- Sets the place of a pressed-on gear wheel beside a ball bearing, on a turning shaft.
- Datum: the bearing's face, on the shaft's axis.
- Bearing: the inner ring's face runs from 10 to 13.8 mm across. The outer ring stands still and must not be touched.
- Shaft: 9.52 mm across, in a seat that the wheel is pressed along.
- Wheel: its face must stop 4.2 mm from the datum.
- A fixed lip of the housing, 18.5 mm across, surrounds the gap.
- Spur gears only, so no thrust in service. It turns at up to 67 rpm, in grease.
- 6,000 a year.

Nothing loads this ring once the wheel is home, so it need not be steel. Aluminium bar turns fast, and the piece is bored and parted off in one holding, which keeps both faces square.

The length is the wheel's distance, 4.2 mm. The bore is 9.6 mm, so the ring drops over the 9.52 mm seat by hand and takes no press fit of its own. The outside is 12.5 mm: it bears on the inner ring's face, stays 0.65 mm inside that ring's edge, and so cannot rub on the outer one. To the housing's lip it leaves 3 mm all round. Edges are chamfered by 0.3 mm, so no burr holds the wheel off.

The model, in FreeCAD:

```python
"""Wheel spacer."""

import FreeCAD as App
import Part
from FreeCAD import Vector

RACK_CASE_L = 43.5
GEAR_CASE_X = RACK_CASE_L
B6900 = (10, 22, 6, 13.8)
OUT_SEAT_L = 5.5
OUT_REAR_X = GEAR_CASE_X + OUT_SEAT_L - 0.2 - B6900[2]
OUT_WHEEL_X = 53
OUT_STEP_X = OUT_REAR_X + B6900[2]
WHEEL_SPACER_D, WHEEL_SPACER_BORE, WHEEL_SPACER_L = 12.5, 9.6, OUT_WHEEL_X - OUT_STEP_X
outside = WHEEL_SPACER_D
bore = WHEEL_SPACER_BORE
length = WHEEL_SPACER_L
edge = 0.3

body = Part.makeCylinder(outside / 2, length)
body = body.cut(Part.makeCylinder(bore / 2, length + 2, Vector(0, 0, -1)))
body = body.makeChamfer(edge, [e for e in body.Edges if isinstance(e.Curve, Part.Circle)])

result = body
Part.show(result)
```
